The shoulder of a white teaching arm needs its front cover, 100 a year, with no money for a mould. Students touch it.

Take x upward from the shoulder's pitch axis, and y along that axis, away from the front. The foot below is 88 mm across and ends at x = −125.5; the shoulder turns on it. Inside, the joint's body is 80 mm across up to x = −114. The metal frame has a face at y = −0.5 with two M3 threads at x = −73.5, z = ±16. The rear cover meets yours near that plane.

The upper arm swings in front of the shoulder, ±125 degrees from straight up. It is 88 mm wide, with a round end about the pitch axis, and its back lies at y = −4.5 out to 59 mm from that axis; beyond, the arm thickens to the rear. The pitch joint, 80 mm across, passes through between the two links. Nothing may touch, and the screws must be reachable from the front.

The upper arm's swing decides the shape. At 125 degrees it stands 55 degrees from the shoulder's downward axis. The cover's upper part is therefore half of a blunt cone with a half angle of 55 degrees, which leaves about 2.7 mm beside the arm. Below, it runs into a half cylinder 88 mm across, to match the foot, and ends 0.5 mm above it. At 125 degrees the arm's thicker part passes the cover's side at 1.9 mm.

These gaps can trap a student's finger: the joint's 54 N m peak presses with about 600 N at 90 mm from its axis. A smaller swing is no cure: even at 90 degrees only 16 mm is left between the cone's tip and the arm, and ISO 13854 asks for 25 mm for a finger. The arm may therefore move only while students are out of its reach. Before they touch it, a stop button must be pressed, so that the brakes hold it.

Behind the upper arm the cover is flat at y = −3.5, 1 mm clear of it. An opening 81.5 mm across lets the joint through. The cover stops beside the joint and does not close round it. The arm's round end overlaps the flat by 3.25 mm, so the cover is screwed on before the upper arm, and comes straight off to the front only when the arm is off again.

The wall is 2 mm, 2 mm clear of the joint's body. Two 9 mm bosses, carried by the cone's wall, stand over the frame's threads; the program's 1.6 mm ribs all but vanish inside them. Their screw wells break out through the cone, and are opened to the side so that no feather edge is left.

The bosses stand on the frame at y = −0.5, 0.25 mm beyond the cover's edge. If they ended level with that edge, at y = −0.75, the screws would pull the cover back and halve its 0.5 mm seam.

Sintered PA12 needs no mould and allows these shapes. It is printed with the show face up and painted white.

CAD program (build123d, mm):

```python
"""Shoulder near cover. Printed and painted."""

import functools
import math
from bisect import bisect
from collections import namedtuple
from itertools import accumulate
from build123d import *

CLEAR = {2.5: 2.9, 3: 3.4, 4: 4.5, 5: 5.5, 6: 6.6}
UPPER_ARM = 210
WALL, GAP = 2, 0.5  # wall of the covers; their seam, which is half of the gap at a joint
Size = namedtuple("Size", "name d length flange body_d bolts screw screw_l ring_d ring_t out_d out_bolts out_screw plate_t cup_d can_d stator_d rotor_d seam cup_z lead_circle lead_d core_d")
SIZE_20 = Size(20, 80, 30, 8, 65, 72, 3, 20, 80, 9, 54, 42, 4, 8, 51, 65, 60, 36, -4, -19.5, 48, 3.6, 1.1)
SIZE_17 = Size(17, 70, 26.5, 8, 56, 63, 3, 20, 70, 9, 46, 35, 4, 8, 44, 56, 50, 29, -4, -17.5, 43.6, 3.6, 1.1)
SIZE_14 = Size(14, 56, 23.5, 6, 44, 50, 2.5, 16, 58, 7, 38, 25, 3, 7, 36, 44, 38, 24, -9, -15.5, 32, 2.8, 0.8)
CAN_FLANGE = 3.5
SHOULDER_ROWS = [(-125, -44, 44, 44, 2), (-95, -44, 45, 44, 2), (-60, -45, 53, 44, 2.4), (-30, -46, 61, 44, 3), (0, -46, 63, 44, 3.2)]
UPPER_ARM_ROWS = [(0, -54, 40, 44, 3.2), (40, -54, 40, 44, 3), (85, -50, 42, 41, 2.5), (125, -40, 50, 36, 2.4), (165, -36, 61, 37, 2.9), (UPPER_ARM, -36, 64, 39, 3.2)]
ELBOW_ROWS = [(0, -50, 34, 39, 3.2), (30, -50, 34, 38, 3), (65, -44, 33, 34.5, 2.4), (95, -35, 33, 33, 2.05), (123, -33, 33, 33, 2)]
FOREARM_ROWS = [(-86, -33, 33, 33, 2), (-68, -33, 36, 33, 2.05), (-45, -34, 46, 33, 2.6), (-22, -35, 55, 33, 3.3), (0, -35, 57, 33, 3.6)]
WRIST_ROWS = [(0, -50, 30, 33, 3.4), (30, -50, 31, 33, 3.1), (65, -44, 33, 33, 2.4), (95, -35, 33, 33, 2.05), (120, -33, 33, 33, 2)]
UP = (0, 0, 1)
Holes = namedtuple("Holes", "kind d depth along places")  # kind: drill, ream, sink, tap (blind) or thread (through)


def facing(point, way, x_dir=None):
    """A place at point, with its z along way."""
    return Plane(point, x_dir=x_dir, z_dir=way).location


def rod(d, length, start, way):
    return Solid.make_cylinder(d / 2, length, Plane(start, z_dir=way))


def link_section(x, y0, y1, half, ny, nz):
    """The outline across a link at x."""
    y, wide, edges = (y0 + y1) / 2, (y1 - y0) / 2, []
    for high in (half, -half):
        turns = [k * math.pi / 400 for k in range(401)]
        rise = [abs(math.sin(t)) ** (2 / nz) if 0 < k < 400 else 0 for k, t in enumerate(turns)]
        fine = [complex(y + wide * math.copysign(abs(math.cos(t)) ** (2 / ny), math.cos(t)), high * r) for t, r in zip(turns, rise)]
        run = [0, *accumulate(abs(b - a) for a, b in zip(fine, fine[1:]))]
        spots = [(bisect(run, s := run[-1] * k / 12) - 1, s) for k in range(1, 12)]
        points = [fine[0], *(fine[i] + (fine[i + 1] - fine[i]) * ((s - run[i]) / (run[i + 1] - run[i])) for i, s in spots), fine[-1]]
        ways = [Vector(0, 0, way * high).normalized() * (run[-1] / 12) for way in (1, -1)]
        edges.append(Edge.make_spline([Vector(x, p.real, p.imag) for p in points], ways, parameters=list(range(13)), scale=False))
    return Wire(edges)


def barrel_rows(row, way):
    """Rows that close a link round its pitch axis, from the tip to that row."""
    x, y0, y1, radius, n, _ = row
    out = []
    for f in (0.1, 0.2, 0.3, 0.4, 0.5, 0.6, 0.7, 0.8, 0.87, 0.93, 0.97, 0.99):
        reach = math.sqrt(1 - f * f)
        wide = (y1 - y0) / 2 * (1 - reach**n) ** (1 / n)
        out.append((x + way * radius * reach, (y0 + y1) / 2 - wide, (y0 + y1) / 2 + wide, radius * f, n, 2 + (n - 2) * f * f))
    return out


def even_rows(rows, count=26):
    """Rows at even steps, on curves that pass through the given ones and never overshoot them."""
    steps = [math.hypot(b[0] - a[0], max(abs(v - u) for u, v in zip(a[1:4], b[1:4]))) for a, b in zip(rows, rows[1:])]
    rates = [[(v - u) / h for u, v in zip(a, b)] for a, b, h in zip(rows, rows[1:], steps)]
    slopes = [rates[0], *([2 * p * q / (p + q) if p * q > 0 else 0 for p, q in zip(a, b)] for a, b in zip(rates, rates[1:])), rates[-1]]
    out = []
    for i in range(count):
        s, k = i * sum(steps) / (count - 1), 0
        while k < len(steps) - 1 and s > steps[k]:
            s, k = s - steps[k], k + 1
        t, h = s / steps[k], steps[k]
        out.append([(1 + 2 * t) * (1 - t) ** 2 * a + t * (1 - t) ** 2 * h * p + t * t * (3 - 2 * t) * b + t * t * (t - 1) * h * q
                    for a, b, p, q in zip(rows[k], rows[k + 1], slopes[k], slopes[k + 1])])
    return out


def link_body(rows, barrels, wall=0):
    """A link's outer body; with a wall, the room inside it, which runs past an open end."""
    rows = [[x, y0 + wall, y1 - wall, half - wall, n, n] for x, y0, y1, half, n in rows]
    first = barrel_rows(rows[0], -1) if rows[0][0] in barrels else []
    last = barrel_rows(rows[-1], 1)[::-1] if rows[-1][0] in barrels else []
    rows[0][0] -= wall * (not first)
    rows[-1][0] += wall * (not last)
    return Solid.make_loft([link_section(*r) for r in even_rows(first + rows + last, 36 if first and last else 26)])


Scoop = namedtuple("Scoop", "x way side size apex slope")
Skin = namedtuple("Skin", "rows scoops split near_bosses far_bosses")  # a boss: x, its seat's y, and z to each side
TIES, TIE_HOLE, TIE_PITCH = {"upper arm": (75, -20, -43), "elbow": (100, 10, -34), "wrist": (45, -22, -34.5)}, 3, 8  # where the camera's lead is tied on
BOSS_D, BOSS_FLOOR, WELL_D, RIB_T, CONE_TIP, CONE_R = 9, 2, 6.2, 1.6, 14, 70
OPEN_WELLS = ("shoulder", "forearm", "wrist")  # links with screw wells on the steep side of a scoop's cone
STEP_Y, TROUGH_Y, WEB_Y, RING_FLAT_Y = -26, -12, 16, 27.5  # faces of the link frames


def pitch_face(size):
    """Where a pitch joint's output face lies across its links."""
    return size.seam - size.length


def plate_back(size):
    return pitch_face(size) - size.plate_t


def ring_span(size):
    """Where a frame's ring lies across a pitch joint."""
    return size.seam + CAN_FLANGE, size.seam + CAN_FLANGE + size.ring_t


SKINS = {
    "shoulder": Skin(SHOULDER_ROWS, [Scoop(0, -1, -1, SIZE_20, 57, 0.7)], [(-22, -0.5), (-22, -8)], [(-73.5, ring_span(SIZE_20)[0], 16)], [(-50, ring_span(SIZE_20)[1], 20)]),
    "upper arm": Skin(UPPER_ARM_ROWS, [Scoop(0, 1, 1, SIZE_20, 56, 0.7), Scoop(UPPER_ARM, -1, -1, SIZE_17, 50, 0.84)],
                      [(30, 0), (30, -7.5), (94, -7.5), (122, -0.5), (UPPER_ARM - 20, -0.5), (UPPER_ARM - 20, -8)], [(60, plate_back(SIZE_20), 15), (106, STEP_Y, 15)], [(106, WEB_Y, 15)]),
    "elbow": Skin(ELBOW_ROWS, [Scoop(0, 1, 1, SIZE_17, 50, 0.84)], [(26, 0), (26, -12.5), (82, -12.5), (100, -2)], [(50, plate_back(SIZE_17), 12)], [(51, TROUGH_Y, 12)]),
    "forearm": Skin(FOREARM_ROWS, [Scoop(0, -1, -1, SIZE_14, 40, 0.58)], [(-17, -5.5), (-17, -13)], [(-57, ring_span(SIZE_14)[0], 21)], [(-36, ring_span(SIZE_14)[1], 22)]),
    "wrist": Skin(WRIST_ROWS, [Scoop(0, 1, 1, SIZE_14, 40, 0.58)], [(31.5, -5), (31.5, -12.5), (68, -12.5), (95, -2)],
                  [(50, plate_back(SIZE_14), 11)], [(51, TROUGH_Y, 11)]),
}
Cap = namedtuple("Cap", "x y bosses screw")
CAPS = {"upper arm": Cap(128, 100, [(150, WEB_Y, 17)], "Cover screw"), "elbow": Cap(84, -3, [(116.5, RING_FLAT_Y, 6.5)], "Cap screw")}
WRIST_LIFT_R, WRIST_NOTCH = 34, 37  # the wrist's far cover passes the forearm, and the rim of its near cover the frame


def scoop_tool(s, wall=0):
    lean = math.atan(s.slope)
    tip_r, centre = CONE_TIP - wall, s.apex + CONE_TIP / math.cos(lean)
    on_tip = [(s.x + s.way * (centre - tip_r * math.cos(a)), 0, tip_r * math.sin(a)) for a in (0, lean / 2, lean)]
    base_x = on_tip[2][0] + s.way * s.slope * (CONE_R - on_tip[2][2])
    flank = [on_tip[2], (base_x, 0, CONE_R), (base_x, 0, 0), on_tip[0]]
    profile = Wire([Edge.make_three_point_arc(*on_tip), *(Edge.make_line(a, b) for a, b in zip(flank, flank[1:]))])
    cone = Solid.revolve(Face(profile), 360, Axis.X).rotate(Axis.X, 90 * s.side)
    x0, x1 = sorted((s.x - s.way * 60, base_x - s.way * 4))
    y0 = s.size.seam - s.side * (GAP + wall) - 100 * (s.side < 0)
    return Solid.make_box(x1 - x0, 100, 120, Plane((x0, y0, -60))).cut(cone)


@functools.cache
def link_bodies(link):
    """The outer body and the room inside it."""
    skin = SKINS[link]
    return [link_body(skin.rows, [s.x for s in skin.scoops], wall).cut(*(scoop_tool(s, wall) for s in skin.scoops)) for wall in (0, WALL)]


def cover_screws(link, side):
    bosses = SKINS[link].near_bosses if side < 0 else SKINS[link].far_bosses
    return Holes("tap", 3, 7, (0, -side, 0), [(x, y, i * z) for x, y, z in bosses for i in (-1, 1)])


def cap_screws(link):
    return Holes("tap", 3, 7, (0, -1, 0), [(x, y, i * z) for x, y, z in (CAPS[link].bosses if link in CAPS else ()) for i in (-1, 1)])


@functools.cache
def link_shell(link):
    """The covers of a link, before they are parted: wall, joint openings, screw bosses with ribs, and screw wells."""
    outer, room = link_bodies(link)
    seats = [(Vector(p), -Vector(h.along)) for h in (cover_screws(link, -1), cover_screws(link, 1), cap_screws(link)) for p in h.places]
    ribs = [Solid.make_box(RIB_T, 80, 50, Plane((p.X - RIB_T / 2, p.Y + out.Y * 43 - 40, p.Z - 50 * (p.Z < 0)))) for p, out in seats]
    with BuildPart() as shell:
        add(outer)
        add(room.cut(*(rod(BOSS_D, 80, p, out) for p, out in seats)).cut(*ribs), mode=Mode.SUBTRACT)
        add([rod(s.size.ring_d + 3 * GAP, 8, (s.x, s.size.seam - 4, 0), (0, 1, 0)) for s in SKINS[link].scoops], mode=Mode.SUBTRACT)
        add([rod(WELL_D, 80, p + out * BOSS_FLOOR, out) for p, out in seats], mode=Mode.SUBTRACT)
        if link in OPEN_WELLS:  # beyond the scoop's flat these wells open square to the cone, so that they leave no feather edge
            s = SKINS[link].scoops[0]
            for x, _, z in cover_screws(link, s.side).places:
                with Locations(facing((x, s.size.seam - s.side * GAP, z), (0, s.side, 0), (-s.way, 0, math.copysign(s.slope, z)))):
                    Box(WELL_D, WELL_D, CONE_R, align=(Align.MIN, Align.CENTER, Align.MIN), mode=Mode.SUBTRACT)
        add([rod(CLEAR[3], BOSS_FLOOR, p, out) for p, out in seats], mode=Mode.SUBTRACT)
        if link in TIES:
            add([rod(TIE_HOLE, 15, Vector(TIES[link]) + (0, i * TIE_PITCH / 2, -3), UP) for i in (-1, 1)], mode=Mode.SUBTRACT)
    return shell.part


link = "shoulder"
side = -1
cap = False

split, last = SKINS[link].split, SKINS[link].scoops[-1]
edge = [(-200, split[0][1]), *split, (300, split[-1][1]), (300, 100 * side), (-200, 100 * side)]
with BuildPart() as cover:
    add(link_shell(link))
    extrude(Face(Wire.make_polygon([(x, y, -60) for x, y in edge]).offset_2d(-GAP / 2, Kind.INTERSECTION)), 120, dir=UP, mode=Mode.INTERSECT)
    for p in cover_screws(link, side).places:  # the bosses pass the cover's edge, and stand on the frame
        add(rod(BOSS_D, GAP / 2, p, (0, side, 0)).cut(rod(CLEAR[3], GAP / 2, p, (0, side, 0))))
    if side > 0 > last.side:
        with Locations((last.x, last.size.seam, 0)):  # the rim passes over the frame's flanks
            Box(last.x - split[-1][0] - GAP / 2, 2 * (GAP + WALL) + 1, last.size.ring_d + 3 * GAP, align=(Align.MAX, Align.CENTER, Align.CENTER), mode=Mode.SUBTRACT)
    if side > 0 and link in CAPS:
        seam = GAP / 2 if cap else -GAP / 2
        with Locations((CAPS[link].x + seam, CAPS[link].y + seam, 0)):
            Box(300, 200, 120, align=(Align.MAX, Align.MAX, Align.CENTER), mode=Mode.SUBTRACT if cap else Mode.INTERSECT)
    if link == "wrist" and side > 0:
        add(rod(2 * WRIST_LIFT_R, 10, (0, last.size.seam - 5, 0), (0, 1, 0)), mode=Mode.SUBTRACT)
    if link == "wrist" and side < 0:
        with Locations((0, last.size.seam, 0)):
            Box(WRIST_LIFT_R, 2 * (GAP + WALL) + 1, WRIST_NOTCH, align=(Align.MIN, Align.CENTER, Align.CENTER), mode=Mode.SUBTRACT)

result = cover.part
```
